Body and flange of a servo motor for Zone 2; 5,000 a year. Measure z rearward from the mounting face.

- Machine: 84 mm square face, pilot 80 j6 x 3, four M6 bolts on a 100 mm circle at 45°, tightened from behind.
- Shaft seal 47 x 7 from z 1.5. Bearing 47 x 14 from z 10.5, behind a 1.75 mm bevelled circlip.
- Steel stator, 78.1 across, z 36 to 94. Its winding reaches forward to z 27.5. A fork at its top, 2.5 wide at radius 35.3 to 37.2, must set its angle.
- Resin is poured in to z 106.3.
- Rear shield: 78.3 spigot, seam at z 113, M3 screws at (±20.8, ±37), 2.5 dowel at (16.2, -38.5).
- M4 earth screw on top.

Bearing load: 713 N across, 1,400 N along. The stator brings 10 N m and 114 W, and must stay tight at 130 °C.

Bearing, stator and machine must share one axis, and the heat must reach the flange, so flange, bearing boss and barrel are one piece. At 5,000 a year that is a die casting in A380, with the seats turned afterwards.

The stator's seat is bored to 78.0, a shrink fit of 0.1. The wall round it is 2.2 mm thick at its thinnest, and at 20 °C the fit stresses it to at most 0.1/78 x 71,000 = 91 MPa.

Eight ribs, 2.4 thick, tie the bearing boss to the barrel. The pockets between them fill with resin, which then can't turn and leads heat forward. The top rib carries a key, 7 mm high, that stands in the fork.

Bearing and seal share one bore from the front, and the bearing stops on a shoulder at z 24.5. The barrel is round with four flat lands. The lands hold the M3 threads outside the bore, and the open corners leave 2.5 mm beside a 10 mm bolt head.

The part in CadQuery (millimetres):

```python
"""Housing."""

import math
import cadquery as cq

FRAME, FLANGE_T, FLANGE_CORNER = 84, 8, 5.5
PILOT_D, PILOT_H = 80, 3  # IEC 60072 flange FF100, pilot j6
BOLT_CIRCLE, BOLT_HOLE = 100, 7
RECESS_D, RECESS_FLOOR_D, RECESS_Z = 54.5, 52.5, 1.5  # floor and seal lie behind the shaft's shoulder, clear of a hub
BARREL_R, LAND_W, LAND_EDGES = 42.5, 51, (2.5, 1.5)  # the radii of a land's edge and root
SEAM_Z, SEAM_EDGE, FLANGE_BLEND = 113, 1.4, 0.5
SPIGOT_D, POTTED_Z = 78.4, 106.3  # the rear shield's seat, and the resin's level in front of it
DRAFT = 0.5  # of the long outer faces
POCKET_DRAFT = 0.7
STOCK = 0.5  # on cast faces that are machined
NOSE = 0.5  # radius in turned corners
RIBS, RIB_T, RIB_Z = 8, 2.4, 26.5  # ribs from the bearing boss to the barrel
CORE_R = (38.1, 38.9)  # the cast bore, at the ribs and at the rear
POCKET_R, POCKET_FLOOR_Z = (27.5, CORE_R[0]), 2.5  # between the ribs
STATOR_KEY_R, STATOR_KEY_H, STATOR_KEY_NOSE = 35.7, 7, (0.6, 1.5)  # the top rib rises into the fork of a tooth cap and clocks the stator
STATOR_KEY_DRAFT = 1.5
EARTH_X, EARTH_Z, EARTH_SEAT_Y, EARTH_SEAT_D = 20.5, 12.5, 41.7, 9
SHIELD_SCREWS = [(sx * 20.8, sy * 37) for sy in (1, -1) for sx in (1, -1)]
DOWEL_AT = (16.2, -38.5)
DOWEL_D = 2.5
DOWEL_DEPTH = 5.6
SHIELD_TAP = (3, 0.5, 9, 10.5)
EARTH_TAP = (4, 0.7, 5.7, 6.8)
FRONT_BEARING, FRONT_BEARING_Z = (20, 47, 14, 28.6), 10.5  # 6204: bore, outside, width, inner ring
FRONT_SHOULDER_Z, SHOULDER_D = FRONT_BEARING_Z + FRONT_BEARING[2], 41
BORE_CLIP_T = 1.75
BEVEL_D = 46.3
BEVEL = 15
BORE_GROOVE_D, BORE_GROOVE_Z = 50.7, FRONT_BEARING_Z + 0.15  # leaves the circlip 0.16 of take-up each way
SHIELD_LEAD_IN = (0.6, 1.7)
GRIP = 0.02
FRONT_BORE_D = FRONT_BEARING[1] - 0.005
STATOR_D = 78
STACK_Z = 36
RELIEF_W, RELIEF_DEPTH = 1.5, 0.3  # at the stator's turned shoulder


def slope(degrees):
    return math.tan(math.radians(degrees))


def inset(z):
    """How far the draft has taken the outer faces in at z."""
    return z * slope(DRAFT)


def outline(points):
    """A sketch through points (x, y), or (x, y, radius) where the corner is round."""
    sketch = cq.Sketch().face(cq.Wire.makePolygon([cq.Vector(p[0], p[1], 0) for p in points], close=True))
    for x, y, radius in (p for p in points if len(p) == 3):
        sketch = sketch.vertices(cq.NearestToPointSelector((x, y, 0))).fillet(radius).reset()
    return sketch


def turned(points):
    """A half section through points (r, z), revolved about z."""
    return cq.Workplane("XZ").placeSketch(outline(points)).revolve(360, (0, 0, 0), (0, 1, 0))


def bore(points):
    """All that lies between a turned profile and the axis."""
    return turned([(0, points[0][1]), *points, (0, points[-1][1])])


def drilled(d, depth):
    """The profile of a blind hole with a 140 degree point, going down from z = 0."""
    return [(d / 2, 1), (d / 2, -depth), (0, -depth - d / 2 * slope(20))]


def tapped_hole(tap):
    d, pitch, thread, depth = tap
    return turned([(0, 0), (d / 2, 0), (d / 2, -thread), ((d - pitch) / 2, -thread), *drilled(d - pitch, depth)[1:]])


def barrel_outline(z):
    """The round barrel with its four lands, at z."""
    half, radius, side = FRAME / 2 - inset(z), BARREL_R - inset(z), LAND_W / 2 - inset(z)
    edge, root = LAND_EDGES[0] - inset(z), LAND_EDGES[1] + inset(z)
    diagonal = math.sqrt(0.5)
    bulge = edge * (1 - diagonal)
    # centre of the root's radius, and its direction from the axis
    root_x, root_y = math.sqrt((radius + root) ** 2 - (side + root) ** 2), side + root
    angle = math.atan2(root_y, root_x)
    middle = (angle + 2.5 * math.pi) / 2
    mx, my = root_x + root * math.cos(middle), root_y + root * math.sin(middle)
    ex, ey = radius * math.cos(angle), radius * math.sin(angle)
    steps = [  # a quarter of the way round: lines to a point, arcs through one point to another
        [(half, side - edge)],
        [(half - bulge, side - bulge), (half - edge, side)],
        [(root_x, side)],
        [(mx, my), (ex, ey)],
        [(radius * diagonal, radius * diagonal), (ey, ex)],
        [(my, mx), (side, root_x)],
        [(side, half - edge)],
        [(side - bulge, half - bulge), (side - edge, half)],
    ]
    path = cq.Workplane("XY", origin=(0, 0, z)).moveTo(half, edge - side)
    for _ in range(4):
        for step in steps:
            path = path.lineTo(*step[0]) if len(step) == 1 else path.threePointArc(*step)
        steps = [[(-y, x) for x, y in step] for step in steps]
    return path.close().val()


def barrel(height):
    """The barrel raised from z = 0, with sides that lean in."""
    return cq.Workplane(obj=cq.Solid.makeLoft([barrel_outline(0), barrel_outline(height)], True))


HOUSING_FRONT_BORE = [  # recess, seal and bearing seat, shoulder
    (RECESS_D / 2, -PILOT_H), (RECESS_FLOOR_D / 2, RECESS_Z, NOSE), (FRONT_BORE_D / 2 + 0.3, RECESS_Z), (FRONT_BORE_D / 2, RECESS_Z + 0.8),
    (FRONT_BORE_D / 2, FRONT_SHOULDER_Z, NOSE), (SHOULDER_D / 2, FRONT_SHOULDER_Z), (SHOULDER_D / 2, RIB_Z)]
HOUSING_REAR_BORE = [  # lead-in, shield's seat, stator seat, shoulder
    (SPIGOT_D / 2 + SHIELD_LEAD_IN[0], SEAM_Z), (SPIGOT_D / 2, SEAM_Z - SHIELD_LEAD_IN[1]), (SPIGOT_D / 2, POTTED_Z + 0.6), (STATOR_D / 2, POTTED_Z),
    (STATOR_D / 2, STACK_Z), (POCKET_R[1] - 0.5, STACK_Z)]
BORE_GROOVE = [  # its front flank is bevelled like the circlip
    *[(d / 2, FRONT_BEARING_Z - BORE_CLIP_T + (d - BEVEL_D) / 2 * slope(BEVEL)) for d in (BEVEL_D, BORE_GROOVE_D)], (BORE_GROOVE_D / 2, BORE_GROOVE_Z), (BEVEL_D / 2, BORE_GROOVE_Z)]
HOUSING_PILOT = [(PILOT_D / 2 - 0.6, -PILOT_H), (PILOT_D / 2, 0.6 - PILOT_H), (PILOT_D / 2, 0, NOSE), (FRAME * 0.71, 0)]


def stator_key():
    """The key on the top rib, with a bevelled nose."""
    top, lean = RIB_Z + STATOR_KEY_H, STATOR_KEY_H * slope(STATOR_KEY_DRAFT)
    across, down = STATOR_KEY_NOSE
    half = RIB_T / 2 - lean
    draft = math.radians(STATOR_KEY_DRAFT)
    flank = [(RIB_T / 2, RIB_Z), (half + down * math.sin(draft), top - down * math.cos(draft)), (half - across, top)]
    key = cq.Workplane("XZ").polyline([*flank, *[(-x, z) for x, z in reversed(flank)]]).close().extrude(-FRAME / 2)
    side = (
        cq.Workplane("YZ")
        .polyline([(STATOR_KEY_R, RIB_Z), (STATOR_D / 2, RIB_Z), (STATOR_D / 2, top), (STATOR_KEY_R + lean, top)])
        .close()
        .extrude(RIB_T, both=True)
    )
    return key.intersect(side)


def housing_hollow():
    """The cast bore with the pockets between the ribs, less the stator's key"""
    pockets = (
        cq.Sketch()
        .circle(POCKET_R[1])
        .circle(POCKET_R[0], mode="s")
        .parray(POCKET_R[1], 90, 360, RIBS)
        .rect(POCKET_R[1], RIB_T, mode="s")
        .reset()
        .vertices()
        .fillet(2)
        .reset()
    )
    return (
        cq.Workplane("XY", origin=(0, 0, RIB_Z))
        .placeSketch(pockets)
        .extrude(POCKET_FLOOR_Z - RIB_Z, taper=POCKET_DRAFT)
        .edges("<Z")
        .fillet(1)
        .union(bore([(CORE_R[0], RIB_Z), (CORE_R[1], SEAM_Z + STOCK)]))
        .cut(stator_key())
    )


def flange_plate(height, taper=0):
    """The flange's rounded square, raised from the mounting face."""
    square = cq.Sketch().rect(FRAME, FRAME).vertices().fillet(FLANGE_CORNER).reset()
    return cq.Workplane("XY").placeSketch(square).extrude(height, taper=taper)


def blended_flange():
    """The flange, with the radius between flange and barrel in the four open corners."""
    height = FLANGE_T + 2 * FLANGE_BLEND
    return (
        cq.Workplane("XY")
        .box(2 * FRAME, 2 * FRAME, FLANGE_T, centered=(True, True, False))
        .union(barrel(height))
        .edges()
        .filter(lambda e: abs(e.Center().z - FLANGE_T) < 0.01 and e.Length() < FRAME)
        .fillet(FLANGE_BLEND)
        .intersect(flange_plate(height, DRAFT))
    )


def housing_casting():
    """The housing with stock on its mounting face and rear, and its front bore still solid."""
    return (
        barrel(SEAM_Z + STOCK)
        .edges(">Z")
        .fillet(SEAM_EDGE)
        .union(blended_flange())
        .union(flange_plate(-PILOT_H - STOCK))
        .cut(housing_hollow())
    )


front, rear, rim = -PILOT_H - 2 * STOCK, SEAM_Z + 2 * STOCK, HOUSING_PILOT[-1][0]
housing = (
    housing_casting()
    .cut(turned([(0, front), (0, -PILOT_H), *HOUSING_PILOT, (rim, front)]))
    .cut(bore(HOUSING_FRONT_BORE))
    .cut(bore([(rim, rear), (rim, SEAM_Z), *HOUSING_REAR_BORE]))
    .cut(turned(BORE_GROOVE))
)

# relief at the stator's shoulder
housing = housing.cut(cq.Workplane("XY", origin=(0, 0, STACK_Z)).circle(STATOR_D / 2 + RELIEF_DEPTH).extrude(RELIEF_W))

housing = housing.cut(
    cq.Workplane("XY").polarArray(BOLT_CIRCLE / 2, 45, 360, 4).circle(BOLT_HOLE / 2).extrude(1.5 * FLANGE_T, both=True)
)
for x, y in SHIELD_SCREWS:
    housing = housing.cut(tapped_hole(SHIELD_TAP).translate((x, y, SEAM_Z)))
housing = housing.cut(turned([(0, 1), *drilled(DOWEL_D - GRIP, DOWEL_DEPTH)]).translate((*DOWEL_AT, SEAM_Z)))

# bare seat for the earth screw
earth = (EARTH_X, EARTH_SEAT_Y, EARTH_Z)
housing = housing.cut(
    cq.Workplane(cq.Plane(origin=earth, xDir=(1, 0, 0), normal=(0, 1, 0))).circle(EARTH_SEAT_D / 2).extrude(1)
)
housing = housing.cut(tapped_hole(EARTH_TAP).rotate((0, 0, 0), (1, 0, 0), -90).translate(earth))

result = housing
```
